Each tooth of a motor's stator gets one of these on either end, to insulate and shape its coil. x runs from the motor's axis along the tooth, z outward from the end of the stack.

The tooth is 9 wide between x 36.9 and 51.8, with slot paper of 0.25 on each flank and end. The next teeth stand 30° to either side and carry the same part. Midway between two teeth a T-shaped wedge shuts the slot and stands 2 out of the stack: its head is 6 wide and reaches 37.5 from the axis, and its stem, 0.6 thick, parts the two coils and their cheeks. The coil has 64 turns of 0.71 wire, built up 2.85 at the inner end and 6.3 at the outer.

On the rear end, the coil's two wires are wrapped round knurled solder pins, 1 across and 9 long, at x 52.9, y ±4, with their tips at z 12. A circuit board rests at z 9. Front and rear should use one part.

It sees winding tension, soldering, varnish baking and 155 °C in service. Quantity: 240,000 a year.

Soldering beside thin walls rules out ordinary nylon, so it is moulded in PPS with 40% glass. The mould parts at the end of the stack, and nothing undercuts either half.

A saddle 11.6 mm wide sits over the tooth, with a 1.6 mm roof rounded for the wire. Skirts with 1 mm walls run 6 mm down into the slot and overlap the paper, so no bare steel shows at the edge. Their inside is 9.6 mm wide, which leaves 0.05 mm a side.

The cheeks follow the coil. The inner one is 5.5 mm high for a coil top at 4.45; the outer one is 9 mm for 7.9, and also carries the board. It is 26.2 mm wide, just short of its neighbours.

Two posts 6.5 mm high hold the pins in holes of 0.96 mm, 3.5 deep, for a press fit. Notches 1 mm wide lead the wires out. The front halves simply get no pins.

CAD program (CadQuery, mm):

```python
"""Bobbin half. Sits on a tooth that lies along +x; z = 0 is the end of the stack, and the skirts lap into the slot liners."""

import cadquery as cq

BODY_DRAFT = 0.5
RIB_DRAFT = 3
TOOTH_W = 9
SHOE_BACK = 36.9
YOKE_FLAT = 51.8
LINER_T = 0.25
BOBBIN_WALL, BOBBIN_ROOF, BOBBIN_SKIRT, BOBBIN_PLAY = 1, 1.6, 6, 0.05
INNER_CHEEK, OUTER_CHEEK = (17.4, 5.5), (26.2, 9)  # width and height
POST_D, POST_H, POST_X, POST_PITCH, WIRE_NOTCH = 3, 6.5, 52.9, 8, 1
COIL_PIN_HOLE = (0.96, 3.5)
BOBBIN_ROOM = LINER_T + BOBBIN_PLAY
BOBBIN_IN, BOBBIN_OUT, BOBBIN_W = SHOE_BACK + BOBBIN_ROOM, YOKE_FLAT - BOBBIN_ROOM, TOOTH_W + 2 * (BOBBIN_ROOM + BOBBIN_WALL)
POSTS = [(POST_X, way * POST_PITCH / 2) for way in (-1, 1)]

cheeks = [(BOBBIN_IN + BOBBIN_WALL / 2, *INNER_CHEEK), (BOBBIN_OUT - BOBBIN_WALL / 2, *OUTER_CHEEK)]
middle, length = (BOBBIN_IN + BOBBIN_OUT) / 2, BOBBIN_OUT - BOBBIN_IN
bobbin = (
    cq.Workplane("XY")
    .center(middle, 0)
    .rect(length - BOBBIN_WALL, BOBBIN_W)
    .extrude(BOBBIN_ROOF)
    .faces(">Z")
    .edges("|X")
    .fillet(BOBBIN_WALL)
)
for x, width, height in cheeks:
    cheek = (
        cq.Workplane("XY")
        .center(x, 0)
        .rect(BOBBIN_WALL, width)
        .extrude(height, taper=BODY_DRAFT)
        .faces(">Z")
        .edges("|X")
        .chamfer(3)
    )
    bobbin = bobbin.union(cheek)

# Skirts: the walls along the tooth, and the cheeks' lower ends
inside = TOOTH_W / 2 + BOBBIN_ROOM
skirts = [(middle, length, BOBBIN_W)] + [(x, BOBBIN_WALL, width) for x, width, _ in cheeks]
for x, along, width in skirts:
    skirt = (
        cq.Workplane("XY")
        .center(x, 0)
        .rarray(1, width / 2 + inside, 1, 2)
        .rect(along, width / 2 - inside)
        .extrude(-BOBBIN_SKIRT, taper=BODY_DRAFT)
    )
    bobbin = bobbin.union(skirt)

# Posts of the terminal pins, and the notches that lead the wire's ends to them
for x, y in POSTS:
    post = (
        cq.Workplane("XY")
        .moveTo(cheeks[1][0], y - POST_D / 2)
        .lineTo(x, y - POST_D / 2)
        .threePointArc((x + POST_D / 2, y), (x, y + POST_D / 2))
        .lineTo(cheeks[1][0], y + POST_D / 2)
        .close()
        .extrude(POST_H, taper=BODY_DRAFT)
    )
    bobbin = bobbin.union(post)
pin_holes = (
    cq.Workplane("XY", origin=(0, 0, POST_H))
    .pushPoints(POSTS)
    .circle(COIL_PIN_HOLE[0] / 2)
    .extrude(-COIL_PIN_HOLE[1])
)
notches = (
    cq.Workplane("XY", origin=(0, 0, POST_H))
    .pushPoints([(cheeks[1][0], y) for _, y in POSTS])
    .rect(2 * BOBBIN_WALL, WIRE_NOTCH)
    .extrude(OUTER_CHEEK[1] - POST_H, taper=-RIB_DRAFT)
)

result = bobbin.cut(pin_holes).cut(notches)
```
